- A lengthwise member under a bench's wooden top. Two lie there, and a third copy stiffens the steel floor below, so the need is 900 a year.
- Datum: its own middle and upper face, in mm.
- Two partitions, drawer-side faces 243.5 to each side, support it 18 down. Their top flanges have slots 8.2 x 1.4, centred 231.5 to each side and 20.7 rearward.
- Near each end an upright carrier, 40 wide, rises into it with a tab 16 x 1.2, centred 691.1 out.
- End panels have top flanges 1.2 thick, level with its upper face, from 705 out. Inner faces are at 730.8, and the floor's end flanges leave 1,459.2 between them.
- The top is screwed on from below with 4.8 screws, 300 and 640 to each side; the wood must be able to move.
- Load: half of 2,000 N, spread evenly.

A shallow channel, open downward, suits all three places. It is 42.6 mm wide with 18 mm legs, in 1.2 mm DC01 steel, laser cut, folded twice, welded and coated black.

The longest span is 487 mm between the partitions. With 1,000 N over the whole length, and no help from the wood, the stress there is about 98 MPa.

The legs stand 40.2 mm apart inside and lap the carriers' walls, giving flat faces for welding. The web stops 30 mm short of the body's ends, while the legs run on under the end panels' flanges, so the wood sees one level surface. At 1,458.6 mm it also drops between the floor's end flanges.

Tabs on one leg locate the partitions, and slots in the web locate the carriers. The screw slots are 10 x 6 mm, long way lengthwise, so the top can move.

The model, in FreeCAD:

```python
"""Bearer. A flat channel with its web on z = 0: two lie under the worktop, and a third stiffens the floor."""

import FreeCAD as App
import Part
from FreeCAD import Vector

T = 1.2  # body, fronts and door
SEAM = 0.3  # gap where two flanges of a pan meet
FLANGE = 20  # usual flange
TAB, TAB_OUT, TAB_PLAY = 16, T + 1, 0.2  # tabs in slots locate the body's pieces for welding
NARROW_TAB, NARROW_TAB_IN = 8, 12  # those that go into a flange, and from its bend to their middle
FRONT_W = 464
GAP = 3
BAY = FRONT_W + GAP
OPENING = 3 * BAY + GAP  # between the posts
POST = 30
BODY_W = OPENING + 2 * POST
CLEAR_W = BAY - FLANGE  # between the faces that carry a pair of slides
WALL_X = BAY - CLEAR_W / 2  # the partitions' faces
CARRIER_W = 40
BEARER_W, BEARER_H = CARRIER_W + 2 * T + TAB_PLAY, 18  # its legs lap the carriers' walls
BEARER_L = BODY_W - 2 * (2 * T + SEAM)  # fits between the floor's end flanges
SCREW_SLOT = (10, 6)
SCREW_XS = (-640, -300, 300, 640)  # clear of the partitions, for a drill-driver


def centred_box(length, width, height, x, y, z):
    """Box centred on x and y, with its bottom at z."""
    return Part.makeBox(length, width, height, Vector(x - length / 2, y - width / 2, z))


def rounded_bar(width, height, radius):
    """Bar as long as the bearer, with its long top edges rounded."""
    bar = centred_box(BEARER_L, width, height, 0, 0, -BEARER_H)
    middle = bar.BoundBox.Center.z
    edges = [e for e in bar.Edges if e.Length > BEARER_L / 2 and e.CenterOfMass.z > middle]
    return bar.makeFillet(radius, edges)


def screw_slot(x):
    """Round-ended slot through the web, along x."""
    length, width = SCREW_SLOT
    r = width / 2
    s = length / 2 - r
    a, b = Vector(x - s, -r, -T), Vector(x + s, -r, -T)
    c, d = Vector(x + s, r, -T), Vector(x - s, r, -T)
    outline = Part.Wire([
        Part.LineSegment(a, b).toShape(),
        Part.Arc(b, Vector(x + s + r, 0, -T), c).toShape(),
        Part.LineSegment(c, d).toShape(),
        Part.Arc(d, Vector(x - s - r, 0, -T), a).toShape(),
    ])
    return Part.Face(outline).extrude(Vector(0, 0, T))


inside = rounded_bar(BEARER_W - 2 * T, BEARER_H - T, T)
bearer = rounded_bar(BEARER_W, BEARER_H, 2 * T).cut(inside)

ends = [
    centred_box(2 * POST, BEARER_W, 5 * T, s * BODY_W / 2, 0, -5 * T / 2)
    for s in (-1, 1)
]
bearer = bearer.cut(ends)  # only the legs run on, under the end panels' top flanges

tabs = [
    centred_box(
        NARROW_TAB, T, TAB_OUT,
        s * (WALL_X - NARROW_TAB_IN), (BEARER_W - T) / 2, -BEARER_H - TAB_OUT,
    )
    for s in (-1, 1)
]
bearer = bearer.fuse(tabs)  # tabs, into the partitions

tab_slots = [
    centred_box(
        T + TAB_PLAY, TAB + TAB_PLAY, T,  # for the carriers' tabs
        s * (WALL_X + CLEAR_W + T / 2), 0, -T,
    )
    for s in (-1, 1)
]
screw_slots = [screw_slot(x) for x in SCREW_XS]
bearer = bearer.cut(tab_slots + screw_slots)

result = bearer.removeSplitter()
Part.show(result)
```
